Under a crate's end door a small wire bail keeps the floor tray from sliding out. Please design the link that holds the bail to the crate.

Datum: the axis of a fixed 3.8 mm cross wire, 3.3 mm above the floor and straight for 55 mm. In use, the bail's lower bar, 3 mm thick and straight for 71 mm, is 13.9 mm in front of this axis and 8 mm above it. To free the tray, the user lifts the bar to 60° above level and then lays it down level with the fixed wire. The link follows, both wires turn freely in it, and it must not lift the crate off the floor.

Both wires are closed shapes by the time the link goes on. The load is only a hand, or a tray nudged by the dog. The bail should not wobble sideways. 100,000 a year, washed often.

The positions in use put the two axes √(13.9² + 8²) = 16 mm apart, and that sets the link's span. Closed wires call for something that wraps round them, so I take DC01 strip, stamped as an open U and crimped shut, with a tongue and fork at the seam. It is not welded to either wire. It is electrocoated, as bare DC01 would rust in the wash.

Floor clearance decides the thickness. Both ends have a 2.4 mm inside radius, which is loose on either wire. With 0.8 mm strip the outside radius is 3.2 mm, just inside the 3.3 mm available. With 1.0 mm it would be 3.4 and would touch the floor even when centred.

The length is 40 mm, which fits both straights. Along the link the fixed wire has 0.5 mm of play outwards and 0.8 mm towards the rounded seam. Over 40 mm that 1.3 mm lets the link skew by about 1.9°. Both ends are alike, so it can go on either way round.

The seam is pressed in to the level of the two axes, to keep the bail's bar in its end. That leaves a room 2.4 mm high between back and seam, which the 3 mm bar cannot pass. With the seam 1 mm further out the room would be 2.4 + 1 = 3.4 mm high, the bar could slide about 12 mm towards the fixed wire, and the bail would wobble. In its end the bar has 0.9 mm of play outwards and 1.8 mm towards the seam, so over 40 mm it can still skew by just under 4°.

CAD program (CadQuery, mm):

```python
"""Stop sleeve. A link, loose on both wires.

The origin lies on the fixed wire's axis, and y runs to the bail's bar. The link is drawn level with its seam on top;
in use it slants up by 30° with the seam underneath.
"""

from math import sqrt
import cadquery as cq

HEAVY = 3.8
STRIP_T = 0.8
CLIP_R, CLIP_TONGUE, CLIP_GAP = HEAVY / 2 + 0.5, 4, 0.3
CLIP_TUCK, TUCK_R = 0, 0.6  # the seam is pressed in to the level of the axes, so that the bail's bar stays in its end
SLEEVE_L = 40
SLEEVE_SPAN = 16


def mirrored(corners):
    """The corners, followed by their mirror image."""
    return [*corners, *((-x, y) for x, y in reversed(corners))]


length = SLEEVE_L
span = SLEEVE_SPAN
t = STRIP_T


def room(wall):
    """The room for both wires, grown by the wall."""
    r, tuck = CLIP_R + wall, CLIP_TUCK + wall
    x = sqrt(r**2 - tuck**2)
    return (
        cq.Workplane("YZ")
        .moveTo(0, -r)
        .lineTo(span, -r)
        .threePointArc((span + r, 0), (span - x, tuck))
        .lineTo(x, tuck)
        .threePointArc((-r, 0), (0, -r))
        .close()
        .extrude(length / 2, both=True)
        .edges("|X").edges(">Z")
        .fillet(TUCK_R + t - wall)
    )


band = room(t).cut(room(0))

root, tip = (span - CLIP_TONGUE) / 2, (span + CLIP_TONGUE) / 2
g = CLIP_GAP / 2
upper = mirrored([(-length, root + g), (-length / 4 - g, root + g), (-length / 4 - g, tip + g)])
lower = mirrored([(-length, root - g), (-length / 4 + g, root - g), (-length / 4 + g, tip - g)])
seam = cq.Workplane("XY").polyline(upper + lower[::-1]).close().extrude(2 * CLIP_R)

result = band.cut(seam)
```
